- In a winch's let-down gear, a cam winds this spring up. Once the stop pawl is unloaded, the spring throws it out of its tooth.
- Cam and pawl share a pivot, a 12 mm tube (datum; x away from the drum, y up). The cam is 2 mm thick, in the mid-plane, with a 4 mm hole at (-9, -11.5).
- The pawl's cross web has its front edge near (-12, -28). The spring pushes it toward +x.
- Room along the tube: 1 to 6.7 mm in front of the mid-plane.
- At rest the spring holds the cam against the pawl without rattle. The cam then turns 28 degrees anticlockwise while the pawl stands still.
- The pawl's own spring resists with up to 205 N mm. Torque wanted: 400 N mm at full wind, and 250 N mm after the pawl has moved 13 degrees.
- 50,000 a year, outdoors.

The torque has to rise steeply within 28 degrees, in under 6 mm of length. That calls for few coils of thick wire: about one and a half turns of 1.6 mm hard drawn spring wire, zinc plated and baked.

The rate is about 11 N mm per degree. A 15 degree preload gives about 165 N mm, which keeps the cam quiet. At full wind, 43 degrees, it gives about 480 N mm, and after the pawl has moved 13 degrees still about 335 N mm. Both beat the pawl's own spring. The peak stress is 32 × 480 / (π × 1.6³) = 1,200 MPa, high enough that its life has to be tested.

As fitted, the mean diameter is 15.4 mm. Fully wound, the bore shrinks to about 13 mm and still clears the tube.

One arm is cranked 7 mm, to hook through the cam's hole. The other, 35 mm long and straight, bears on the web's edge.

The model, in FreeCAD:

```python
"""Release spring, drawn as fitted, already wound up by its 15 degree preload.

Make it to its unloaded shape: seen along the tube, the two arms then stand 15 degrees apart,
not 30 as drawn, and the mean diameter is 15.8 mm.
"""

import math
import FreeCAD as App
import Part
from FreeCAD import Vector

RELEASE_SPRING = dict(wire=1.6, radius=7.7, coils=1, pitch=2.4, start=2, arm=(13, 259, 7), leg=(35, 229))


def turned(x, y, angle, about=(0, 0)):
    """The point (x, y), turned by an angle and set off from another point."""
    c, s = math.cos(math.radians(angle)), math.sin(math.radians(angle))
    return x * c - y * s + about[0], x * s + y * c + about[1]


def wrap(coils, arm, leg):
    """Degrees of wire in a torsion spring's coil, which runs clockwise from the arm to the leg."""
    return 360 * coils + 180 + arm[1] - leg[1]


def torsion_path(wire, radius, coils, pitch, start, arm, leg):
    """The coil starts at z = start and climbs by its pitch; the cranks point away from it."""
    corner = 2 * wire
    height = pitch * wrap(coils, arm, leg) / 360
    helix = Part.makeHelix(pitch, height, radius, 0, True)
    helix.Placement = App.Placement(Vector(0, 0, start), App.Rotation(Vector(0, 0, 1), arm[1] - 90))
    coil = helix.Edges[0]

    # Straight leg
    end = coil.Vertexes[-1].Point
    foot = Vector(*turned(leg[0], 0, leg[1], about=(end.x, end.y)), end.z)
    leg_line = Part.LineSegment(foot, end).toShape()
    direction = end - foot

    # Arm with its crank
    length, angle, crank = arm
    end = coil.Vertexes[0].Point
    knee = Vector(*turned(length, 0, angle, about=(end.x, end.y)), end.z)
    inward = (end - knee).normalize()
    tip = knee - Vector(0, 0, crank)
    low = knee - Vector(0, 0, corner)
    high = knee + inward * corner
    middle = low + inward * corner + (Vector(0, 0, 1) - inward).normalize() * corner
    arm_edges = [
        Part.LineSegment(end, high).toShape(),
        Part.Arc(high, middle, low).toShape(),
        Part.LineSegment(low, tip).toShape(),
    ]
    return Part.Wire([leg_line, coil, *arm_edges]), foot, direction


path, foot, direction = torsion_path(**RELEASE_SPRING)
diameter = RELEASE_SPRING["wire"]

profile = Part.Wire([Part.Circle(foot, direction, diameter / 2).toShape()])
result = path.makePipeShell([profile], True, False)
Part.show(result)
```
